- Two identical pieces form a short rectangular duct under the carrier of an exhaust filter. The duct leads air down-to-up from a pressure plenum into the filter, at 0.133 m³/s.
- Datum: the carrier's top face and the centre of its opening. The carrier is 3 mm plate, and its opening is 360 x 564 mm with 3 mm corner radii. The filter slides across the top face, so nothing may stand above it.
- The plenum's top is 36 mm below the datum and has a 366 x 570 mm opening. On it lies a soft foam collar, 10 mm thick, with a 357.5 x 561.5 mm opening.
- For a filter change the carrier drops 8 mm and the plenum rises 13 mm. The duct must slide in the collar and never leave it.
- The duct also stiffens the carrier, which four bolts at 370 x 630 mm pull up against about 1.3 kN of gasket force (estimated).
- Contaminated air; decontaminated before service.
- 4,000 pieces a year.

The duct must stay in its collar while carrier and plenum move 21 mm toward each other, and it must act as a rib under the carrier.

Each half is a U of 1.5 mm 304 sheet, 564 mm across with 180 mm legs. Turned end for end, the same part makes the other half, so one blank with two bends does for both. The halves are welded to each other and into the carrier's opening.

The U is 48 mm deep and flush with the carrier's top. With the filter clamped it reaches 12 mm into the plenum, right through the collar. The foam is squeezed 1.25 mm a side, and the metal edges stay 3 mm apart, so they do not scrape.

As a rib, one long wall may carry half the gasket force: 650 N x 630 mm / 8 = 51 N·m. Over a section modulus of 1.5 x 48² / 6 = 576 mm³ that is 89 MPa, well under the 205 MPa yield, without counting the carrier's own plate.

The model, in OpenSCAD:

```openscad
// Spigot half. Two make a duct that stiffens the carrier and telescopes into the plenum
// z = 0 is the carrier's underside, so the datum, its top face, lies at z = PLATE

$fn = 96;

T = 1.5;
PLATE = 3;
EXHAUST = [406, 610, 149];
SPIGOT = [EXHAUST[0] - 46, EXHAUST[1] - 46, 48];

x = SPIGOT[0] / 2;
y = SPIGOT[1] / 2;

module rounded(size, r) {
    offset(r) offset(delta = -r) square(size, center = true);
}

// Section of the whole duct, its bends with an inside radius of t
module duct(width, depth, t) {
    difference() {
        rounded([width, depth], 2 * t);
        rounded([width - 2 * t, depth - 2 * t], t);
    }
}

module half() {
    translate([0, 0, PLATE - SPIGOT[2]])
        linear_extrude(SPIGOT[2])
            intersection() {
                duct(2 * x, 2 * y, T);
                translate([0, -y - 1]) square([x + 1, 2 * y + 2]);
            }
}

half();
```
